We need 240,000 gears a year for the rotors of a micro quadcopter, each turned by a brass pinion of 11 teeth, module 0.3, 20 degrees, shifted +0.3, at a centre distance of 11.29 mm. Heights count from the rotor shaft's lower end: the pinion's teeth span 1.3 to 5.3 mm, the housing over the gear's teeth begins at 5.5 mm, and a bearing with a 4 mm inner ring begins at 6.6 mm, against which the gear must pass on 0.5 N of lift after 0.3 mm of float. The shaft is 2.99 mm across with a flat 1.1 mm from its axis over the lowest 6.3 mm; the gear goes on from below by hand, carries 7 mN m at up to 5,200 rpm without lubrication, and must come off again for repairs.

Acetal runs dry against brass and moulds fine teeth well. The centre distance less 0.04 mm of play gives 2 x 11.25 / 0.3 = 75 teeth in all, so the gear has 64. They are shifted -0.3 to match the pinion and thinned by 0.06 mm for backlash.

The tooth load is 7 / 9.6 = 0.73 N. On a 1.7 mm face that is roughly 4 MPa at the root. The web can thus shrink to 0.9 mm with five windows.

The boss makes the D bore 6.3 mm long, which steadies the gear, and the end of the shaft's flat stops on it. Three crush ribs at the lower end, 0.16 mm tight on diameter, hold the gear against lift and still let it be pulled off. A 4 mm step on top touches only the bearing's inner ring.

CAD program (CadQuery, mm):

```python
"""Main gear."""

import math
import cadquery as cq

LEAD_IN = 0.3
MODULE = 0.3
GEAR_TEETH = 64
SHIFT, BACKLASH = 0.3, 0.06  # pinion plus, gear minus; backlash comes off the gear
SHAFT_D = 3
SHAFT_FLAT = 1.1
ROD_D = SHAFT_D - 0.02  # 2.99 once anodised: it slides through the bearings by hand
GEAR_RIB_D, GEAR_RIB_L, GEAR_RIB_ANGLE = ROD_D - 0.15, 2, 12  # crush ribs in the gear's bore hold the shaft with about 20 N, against 0.5 N of lift
GEAR_W, GEAR_WEB, GEAR_RIM_R, BOSS_D, BOSS_UP, BOSS_DOWN = 1.7, 0.9, 8.2, 4.7, 1.4, 3.2
GEAR_WINDOWS, GEAR_WINDOW_D, GEAR_WINDOW_R = 5, 4, 5.4
GEAR_H = BOSS_DOWN + GEAR_W + BOSS_UP
STEP_D, STEP_H = 4, 0.3  # on top of the boss: it bears on the bearing's inner ring only
PLAY = 0.05
CRUSH_RIBS = 3


def toothed(teeth, shift, thinning, z):
    """An involute spur outline of 20 degrees with a tooth on +x."""
    pitch, pressure = MODULE * teeth / 2, math.radians(20)
    base, tip, root = pitch * math.cos(pressure), pitch + MODULE * (1 + shift), pitch - MODULE * (1.25 - shift)

    def involute(r):
        a = math.acos(min(base / r, 1))
        return math.tan(a) - a

    def half(r):
        return (MODULE * (math.pi / 2 + 2 * shift * math.tan(pressure)) - thinning) / (2 * pitch) + involute(pitch) - involute(r)

    def at(r, angle):
        return (r * math.cos(angle), r * math.sin(angle))

    step, middle = 2 * math.pi / teeth, (2 * root + tip) / 3
    outline = cq.Workplane("XY", origin=(0, 0, z)).moveTo(*at(root, -half(root)))
    for k in range(teeth):
        mid = k * step
        outline = (
            outline.threePointArc(at(middle, mid - half(middle)), at(tip, mid - half(tip)))
            .threePointArc(at(tip, mid), at(tip, mid + half(tip)))
            .threePointArc(at(middle, mid + half(middle)), at(root, mid + half(root)))
            .threePointArc(at(root, mid + step / 2), at(root, mid + step - half(root)))
        )
    return outline.close()


def make_main_gear():
    rim_top = BOSS_DOWN + GEAR_W
    gear = toothed(GEAR_TEETH, -SHIFT, BACKLASH, BOSS_DOWN).extrude(GEAR_W)
    recess = (GEAR_W - GEAR_WEB) / 2
    for z in (BOSS_DOWN, rim_top):
        gear = gear.cut(
            cq.Workplane("XY", origin=(0, 0, z - recess))
            .circle(GEAR_RIM_R)
            .extrude(2 * recess)
            .edges("%CIRCLE")
            .fillet(0.3)
        )
    windows = (
        cq.Workplane("XY")
        .polarArray(GEAR_WINDOW_R, 0, 360, GEAR_WINDOWS)
        .circle(GEAR_WINDOW_D / 2)
        .extrude(GEAR_H)
    )
    gear = gear.cut(windows)

    boss = [(0, 0), (BOSS_D / 2 - 0.05, 0), (BOSS_D / 2, BOSS_DOWN + recess), (BOSS_D / 2, GEAR_H - STEP_H), (STEP_D / 2, GEAR_H - STEP_H), (STEP_D / 2, GEAR_H), (0, GEAR_H)]
    gear = gear.union(cq.Workplane("XZ").polyline(boss).close().revolve(360, (0, 0), (0, 1)))
    # The boss is filleted to the top of the web
    gear = (
        gear.edges("%CIRCLE")
        .filter(lambda e: abs(e.radius() - BOSS_D / 2) < 0.01 and abs(e.Center().z - (rim_top - recess)) < 0.01)
        .fillet(0.3)
    )

    # The D bore; the end of the shaft's flat stops on the boss
    bore_r, flat = (ROD_D + PLAY) / 2, SHAFT_FLAT + PLAY / 2
    flat_y = math.sqrt(bore_r**2 - flat**2)
    bore = (
        cq.Workplane("XY")
        .moveTo(flat, flat_y)
        .threePointArc((-bore_r, 0), (flat, -flat_y))
        .close()
        .extrude(GEAR_H)
    )
    gear = gear.cut(bore)
    mouth = gear.faces(">Z").val().innerWires()[0]
    gear = gear.newObject(mouth.Edges()).chamfer(LEAD_IN / 2)

    crest, foot = GEAR_RIB_D / 2, ROD_D / 2 + 2 * PLAY
    rib = (
        cq.Workplane("XZ")
        .polyline([(crest, 0), (foot, 0), (foot, GEAR_RIB_L), (crest, GEAR_RIB_L - 2 * LEAD_IN)])
        .close()
        .revolve(GEAR_RIB_ANGLE, (0, 0), (0, 1))
    )
    for k in range(CRUSH_RIBS):
        gear = gear.union(rib.rotate((0, 0, 0), (0, 0, 1), 180 - GEAR_RIB_ANGLE / 2 + 360 * k / CRUSH_RIBS))
    return gear


result = make_main_gear()
```
